Side plate of a rope hoist, 150 a year. Places are (forward, up) from the drum's axis, in mm.

- Drum bearing 17 x 30 x 7 at (0, 0), free to float 1 mm; up to 1.0 kN, mainly forward.
- Hangs on M10 threads at (-75, 64) and (35, 64).
- Tie bars with 10 mm ends and M6 threads at (-46, 46), (46, -46), (-46, -46); they align the hoist.
- Slack-rope lever: M6 pivot at (135, 61.6). Its 8 mm screw end moves 6 mm about (85.1, 64.6) and needs stops.
- Switch: M3 at (78.9, 42.9) and (101.1, 32.6). Spring post: M4 at (76, 9.6), adjustable 6 mm either way.
- The rope's clamp, 22 x 12 x 12 on the drum's face, 31 below the axis, must come out with the hoist in place; so must the rope's end, whose ferrule, 10 across and 14 long, lies level against the clamp's side.
- Room: a wall 12 mm outside the drum-side face; a tube 85 above; a floor 70 below, rising 1 in 8.6 from 50 forward.

Nearly everything here is a hole in one plane, so I laser-cut a 10 mm S235 plate, 252 x 139 mm, then bore and tap it from the drum's side and countersink it from the other. The outer wall is only 2 mm away, so the M10 and M6 screws that enter from outside are countersunk. The lower front corner is cut away, because a square one would touch the rising floor.

The bearing's seat is 8 mm deep for a 7 mm ring, which gives the float, and a 2 mm lip with a 24 mm opening remains behind it. Counterbores 3 mm deep take the tie bars' ends and line up the hoist.

A 56 x 25 mm slot below the axis lets clamp, screws and the rope's end out. It leaves about 3 mm beside the seat, on the underside, while the rope pulls forward. A 14 mm hole round the lever's 8 mm screw end stops it after 6 mm. Three M4 threads, 6 mm apart, give the spring its settings. The plate is zinc plated.

The part in CadQuery (millimetres):

```python
"""Near cheek."""

import math
import cadquery as cq

CLEAR = {3: 3.4, 4: 4.5, 5: 5.5, 6: 6.6, 8: 9, 10: 11, 12: 13.5}  # ISO 273 medium
SUNK = 2.24  # ISO 10642 head, in thread diameters


def sin(degrees):
    return math.sin(math.radians(degrees))


def cos(degrees):
    return math.cos(math.radians(degrees))


def rise(first, first_d, second, second_d):
    """The slope of a rope that runs over two wheels."""
    return math.degrees(math.atan2(second[1] - first[1], second[0] - first[0]) - math.asin((first_d - second_d) / 2 / math.dist(first, second)))


SWITCH_HX = 22.2  # holes' distance along the body
SWITCH_HY = 10.3  # holes' distance across the body
SWITCH_ROLLER = 4.8  # roller's diameter, 0 for a plain lever
OUTER_LENGTH = 1150  # elbow to rope
SHEAVE_PITCH_D = 90
SHEAVE_X, SHEAVE_Z = OUTER_LENGTH - SHEAVE_PITCH_D / 2, 1885  # the rope's ferrule passes beside the sheave, and the rope is laid in over its rim, 6 under the tube's roof
DRUM_X, DRUM_Z = 300, 1760
ROPE_D = 5
DRUM_PITCH_D = 100
CLAMP_R = 31
DRUM_BEARING, BEARING_FLOAT = (17, 30, 7), 1  # 6903; the reducer carries and locates the shaft's other end
CHEEK_T = 10
CHEEK_TOP = 79
CHEEK_BOTTOM = -60
CHEEK_REAR = -100
CHEEK_WINDOW = 24
NEAR_CHEEK_KNEE = 66
NEAR_CHEEK_FRONT = 152
NEAR_CHEEK_NOSE = -20
CLAMP_WINDOW, CLAMP_WINDOW_SIZE = (0, -CLAMP_R), (56, 25)  # the clamp, its screws and the rope's end come out through it
RAIL_SCREWS = [(-75, 64), (35, 64)]
TIES = [(-46, 46), (46, -46), (-46, -46)]
ROLLER_BORE = 10
ROLLER_D = 23
TIE_SUNK = 3
SHEAVE_AT = (SHEAVE_X - DRUM_X, SHEAVE_Z - DRUM_Z)
ROPE_RISE = rise((0, 0), DRUM_PITCH_D, SHEAVE_AT, SHEAVE_PITCH_D)
SWITCH_HOLES = [(way * SWITCH_HX / 2, -way * SWITCH_HY / 2) for way in (-1, 1)]
PRESSED_ROLLER = (13.4, 12.4)
IDLER_X = 85
LEVER_ARM = 50
LEVER_TAIL = 52
LEVER_W = 18
IDLER_LIFT = 6
IDLER_PUSH = 12.5  # the idler on its stop lifts the taut rope so far, which bends it by 8.5 degrees; the empty handle weighs twice what keeps it there
IDLER_Z = (DRUM_PITCH_D - ROPE_D - ROLLER_D) / 2 / cos(ROPE_RISE) + IDLER_X * math.tan(math.radians(ROPE_RISE)) + IDLER_PUSH
LEVER_AT = (IDLER_X + LEVER_ARM, IDLER_Z)
LEVER_SWING = 4 * math.degrees(math.asin(IDLER_LIFT / 4 / LEVER_ARM))
LEVER_WINDOW = (LEVER_AT[0] - LEVER_ARM * cos(LEVER_SWING / 2), IDLER_Z + LEVER_ARM * sin(LEVER_SWING / 2))
SLACK_AT = (IDLER_X + 5, IDLER_Z - LEVER_W / 2 - PRESSED_ROLLER[1] - SWITCH_ROLLER / 2)
SLACK_HOLES = [(SLACK_AT[0] + u, SLACK_AT[1] + v) for u, v in SWITCH_HOLES]
SPRING_ANCHOR = (76, IDLER_Z - LEVER_TAIL)
SPRING_SETTINGS = [(SPRING_ANCHOR[0] + step, SPRING_ANCHOR[1]) for step in (-6, 0, 6)]  # three threads for the cheek's post; each step is 7 N of rope tension

inside = cq.Workplane("XY")
outside = cq.Workplane("XY", origin=(0, 0, CHEEK_T))


def make_cheek(corners):
    """What both cheeks have."""
    return (
        cq.Workplane("XY")
        .polyline(corners)
        .close()
        .extrude(CHEEK_T)
        .edges("|Z")
        .fillet(8)
        .copyWorkplane(inside)
        .pushPoints(TIES)
        .circle(ROLLER_BORE / 2)
        .cutBlind(TIE_SUNK)
        .copyWorkplane(outside)
        .pushPoints(RAIL_SCREWS)
        .cskHole(CLEAR[10], SUNK * 10, 90)
        .copyWorkplane(outside)
        .pushPoints(TIES)
        .cskHole(CLEAR[6], SUNK * 6, 90)
    )


NEAR_CHEEK_TAPS = [(3, SLACK_HOLES), (4, SPRING_SETTINGS), (6, [LEVER_AT])]

cheek = (
    make_cheek([(CHEEK_REAR, CHEEK_BOTTOM), (NEAR_CHEEK_KNEE, CHEEK_BOTTOM), (NEAR_CHEEK_FRONT, NEAR_CHEEK_NOSE), (NEAR_CHEEK_FRONT, CHEEK_TOP), (CHEEK_REAR, CHEEK_TOP)])
    .copyWorkplane(cq.Workplane("XY").workplane(invert=True))
    .pushPoints([(0, 0)])
    .cskHole(DRUM_BEARING[1], DRUM_BEARING[1] + 1, 90, depth=DRUM_BEARING[2] + BEARING_FLOAT)
)
for d, points in [*NEAR_CHEEK_TAPS, (CHEEK_WINDOW, [(0, 0)]), (8 + IDLER_LIFT, [LEVER_WINDOW])]:  # the idler's screw ends in the lever's window, which stops it both ways
    cheek = cheek.copyWorkplane(outside).pushPoints(points).hole(d)
cheek = cheek.copyWorkplane(outside).pushPoints([CLAMP_WINDOW]).slot2D(*CLAMP_WINDOW_SIZE).cutThruAll()

result = cheek
```
